Two of these close the ends of each vacuum interrupter, one design for both ends, 18,000 a year. Each is brazed at about 800 °C to the flat end of an alumina tube, 76 mm in bore and 88 outside, and its outer face must lie 18 from that end. In the middle of one cap a copper stem, 34 in diameter with a collar of 40 inside, is brazed in; in the other sits a guide with a spigot of 33.9, and a bellows, 36 in bore and 50 outside, is brazed flat to the inner face. The stems carry 1250 A at 50 Hz. The joints must hold a vacuum for life against the air's 0.1 MPa, and the cap may not stand out beyond the ceramic.

Steel shrinks more than alumina as the braze cools: with about 10e-6 per kelvin between them, 41 mm x 10e-6 x 780 K = 0.3 mm on the radius. A stiff flange would put that into the ceramic. I therefore make the cap a thin cup, 84 outside and 18 high in 1.5 sheet, and stand its rim on edge near the middle of the ceramic's ring; the wall can bend. The air presses it onto the ceramic with 0.1 MPa x 5540 mm2 = 554 N at the stem's end, and with less at the other, where air also stands inside the bellows. Stainless 304L is non-magnetic, so the alternating current through the hole does not heat it as it would plain steel. The hole of 34.06 leaves a brazing gap of 0.03 round the stem and also takes the guide. The floor is flat out to a diameter of 75, enough for the bellows. At 18,000 a year the cup is blanked, drawn and pierced, and its rim is lapped flat for the braze.

CAD program (OpenSCAD, mm):

```openscad
// End cap.

$fn = 192;

CAP_D = 84;
CAP_H = 18;
CAP_T = 1.5;
CAP_HOLE = 34;
BRAZE_GAP = 0.03;

radius = 2 * CAP_T;  // inside radius of the bend
hole_r = CAP_HOLE / 2 + BRAZE_GAP;

// Points of an arc about centre c, from angle a to angle b.
function arc(c, r, a, b, steps = 24) =
    [for (i = [0 : steps]) let (t = a + (b - a) * i / steps) c + r * [cos(t), sin(t)]];

// The section of the sheet: a flat floor bent up into the wall.
module section() {
    outer = radius + CAP_T;
    bend = [CAP_D / 2 - outer, outer];
    polygon(concat(
        [[hole_r, 0]],
        arc(bend, outer, -90, 0),
        [[CAP_D / 2, CAP_H], [CAP_D / 2 - CAP_T, CAP_H]],
        arc(bend, radius, 0, -90),
        [[hole_r, CAP_T]]
    ));
}

rotate_extrude()
    section();
```
